- Closes each end of a grill lid's tubular handle and gives its fixing screw something to hold.
- Tube: stainless, 28 mm outside, 1.2 mm wall, cut square. Its end stands on a flat 1 mm insulating washer on the lid, so nothing may stick out past the tube's end.
- Screw: M6, on the tube's axis, from inside the lid. It reaches 7.9 mm past the tube's end.
- Load: 100 N on the handle, 76 mm out from the tube's end, possibly all taken by one end.
- The outside of the tube is polished after the plug is in.
- Outdoors, beside a lid at up to 250 °C.
- 20,000 a year.

The plug has to join a thin tube for good and carry a thread, in heat and rain. I make it of stainless 304, like the tube, and weld it in.

It is a plain disc turned from bar, 25.3 mm across. The tube's bore is 25.6 mm, so it slips in with 0.15 mm a side. A 1.5 mm chamfer at the outer end makes a groove for the weld, which is then dressed flush so that the tube still stands flat on its washer.

The disc is 6 mm thick and tapped M6 right through. That gives one diameter of thread, and the screw passes all of it. With the whole load on one end, the tube rocks on its edge: 100 N x 76 mm / 14 mm = 540 N in the screw, or 27 MPa on its 20 mm² section.

The model, in CadQuery:

```python
"""Handle plug. Tapped M6; its chamfer takes the weld, which is dressed flush."""

import cadquery as cq

HANDLE_PLUG_D = 25.3
HANDLE_PLUG_L = 6
WELD_CHAMFER = 1.5

result = (
    cq.Workplane("XY")
    .circle(HANDLE_PLUG_D / 2)
    .circle(3)
    .extrude(HANDLE_PLUG_L)
    .faces("<Z")
    .edges(cq.selectors.RadiusNthSelector(-1))
    .chamfer(WELD_CHAMFER)
)
```
